A clock case swivels on two of these, one above and one below, so 40,000 are needed a year. Measured outward from the face of an M3 bush in the case wall, the stand's 9 mm tube lies from 0.7 to 9.7 mm, with a 4.1 mm cross hole. At 10.4 mm on the lower one, a thrust washer, 6.35 mm outside, must find a flat face to press on with 15 N. Inward, the bush's thread is 3.7 mm deep, and a fork with a 2.4 mm slot, from 4 to 6.6 mm, has to be engaged to hold the dial. Swivelling sends about 0.012 N·m through the thread, either way. Outside the tube it is seen and gripped by fingers, and must stay within 14 mm diameter. Satin pewter colour, indoors.

One turned piece does all three jobs, so pin, thread and dial lock share one axis. C360 brass cuts and threads well and takes nickel.

The journal is 4 mm across and 10.4 mm long. Its shoulder seats on the bush, so the running clearance is set by the part and not by feel. Behind the shoulder, a 1.2 mm relief lets the M3 thread run out. Thread locker keeps the swivel torque from unscrewing it.

A 2.3 mm tip reaches 7.6 mm in from the bush's face, right through the fork, and is pointed to find the slot. It is thin enough to pass the M3 thread.

Outside, an 8.5 mm collar gives the washer a flat 7.5 mm across inside its rounded edge. An 8 mm ball on a 5 mm neck is the finger grip for screwing it home.

The model, in FreeCAD:

```python
"""Finial. Z = 0 is the collar's inner face and +Z points outward; the bush's face lies at Z = -10.4."""

import FreeCAD as App
import Part
from FreeCAD import Vector

FINIAL_D, FINIAL_AT, FINIAL_NECK_D, COLLAR_D, COLLAR_T, COLLAR_EDGE_R = 8, 6, 5, 8.5, 1.2, 0.5
FLOAT = 0.7
PIN_D = 4
SCREW_D = 3
SCREW_L = 4.2
RELIEF_L = 1.2
PEG_D, PEG_L, PEG_POINT = 2.3, 3.4, 0.8  # the pin's tip lies behind the dial and holds it in
TUBE_D = 9
PIN_L = TUBE_D + 2 * FLOAT
PIP_D, PIP_H, NECK_FILLET = 1.2, 0.15, 0.5


def circles(shape, radius):
    """The circular edges of the given radius."""
    return [
        e for e in shape.Edges
        if isinstance(e.Curve, Part.Circle) and abs(e.Curve.Radius - radius) < 1e-3
    ]


def ball_on_collar(ball_d, ball_at, neck_d, collar_d, collar_t):
    """A turned ball on a neck and collar, with the pip that parting off leaves."""
    centre = Vector(0, 0, ball_at)
    ball = Part.makeSphere(ball_d / 2, centre)
    pip = Part.makeCylinder(PIP_D / 2, ball_d / 2 + PIP_H, centre)
    collar = Part.makeCylinder(collar_d / 2, collar_t)
    neck = Part.makeCylinder(neck_d / 2, ball_at - collar_t, Vector(0, 0, collar_t))
    body = collar.fuse(neck)
    root = min(circles(body, neck_d / 2), key=lambda e: e.Curve.Center.z)
    return body.makeFillet(NECK_FILLET, [root]).fuse(ball).fuse(pip)


def pointed_rod(d, length, chamfer, top):
    """A rod that runs down from Z = top, with its lower end chamfered."""
    down = Vector(0, 0, -1)
    straight = length - chamfer
    rod = Part.makeCylinder(d / 2, straight, Vector(0, 0, top), down)
    point = Part.makeCone(d / 2, d / 2 - chamfer, chamfer, Vector(0, 0, top - straight), down)
    return rod.fuse(point)


screw = pointed_rod(SCREW_D, SCREW_L - RELIEF_L, (SCREW_D - PEG_D) / 2, -PIN_L - RELIEF_L)
peg = pointed_rod(PEG_D, PIN_L + SCREW_L + PEG_L, PEG_POINT, 0)
pin = Part.makeCylinder(PIN_D / 2, PIN_L, Vector(0, 0, -PIN_L))

finial = ball_on_collar(FINIAL_D, FINIAL_AT, FINIAL_NECK_D, COLLAR_D, COLLAR_T)
finial = finial.makeFillet(COLLAR_EDGE_R, circles(finial, COLLAR_D / 2))
finial = finial.fuse(pin).fuse(peg).fuse(screw)

result = finial
Part.show(result)
```
